Please design the free tail wheel of a small toy robot. The robot weighs up to 300 g and rolls at 0.1 m/s on tables and floors, on two driven wheels and this one.

The wheel's axis lies across the robot, 9 mm above the floor. It sits in a pocket 20.5 mm long, between two walls 5.5 mm apart and 1.2 mm thick. Each wall has a slot 3.25 mm wide, open downward, with its round end centred on the axis. A lock plate closes the slots 1.6 mm below the axis; its window leaves the pocket open. Outside each wall there are 3 mm of free space.

If the robot tips back, the wheel takes its whole weight, 3 N. A child drops it in by hand, either way round. We need 50,000 a year.

An axis 9 mm up makes the wheel 18 mm across. I mould wheel and axle in one piece of acetal, which slides well in a plastic slot without grease and leaves no loose pin for a child to lose.

The stubs are 3 mm thick, with 0.25 mm of play in the slots. They end 5 mm from the middle, so they pass right through the walls and rest over the lock plate. With 1.5 N on each, about 1 mm from the wheel, bending is under 1 MPa.

The wheel is 5 mm wide, which leaves about 0.5 mm between the walls. Its tread is crowned by 0.6 mm, so it runs on its middle. A web of 1.4 mm joins rim and hub and keeps the sections thin, so the tread doesn't sink. The piece is symmetrical, so it can't go in wrongly, and the mould parts in the middle of the tread.

The part in CadQuery (millimetres):

```python
"""Lower wheel: its axis is Z, with the origin in the wheel's middle, 9 mm above the floor."""

import cadquery as cq

LEAD = 0.3  # lead-in chamfer
ROLLER_D = 18
ROLLER_W = 5
STUB_D = 3
STUB_L = 2.5

r, z, stub, end = ROLLER_D / 2, ROLLER_W / 2, STUB_D / 2, ROLLER_W / 2 + STUB_L
wheel = (
    cq.Workplane("XZ")
    .moveTo(0, 0)
    .lineTo(r, 0)
    .threePointArc((r - 0.15, z / 2), (r - 0.6, z))
    .lineTo(r - 1.8, z)
    .lineTo(r - 2, 0.7)
    .lineTo(stub + 0.55, 0.7)
    .lineTo(stub + 0.5, z)
    .lineTo(stub, z)
    .lineTo(stub, end - LEAD)
    .lineTo(stub - LEAD, end)
    .lineTo(0, end)
    .close()
    .revolve(360, (0, 0, 0), (0, 1, 0))
)
wheel = wheel.union(wheel.mirror("XY"))

result = wheel
```
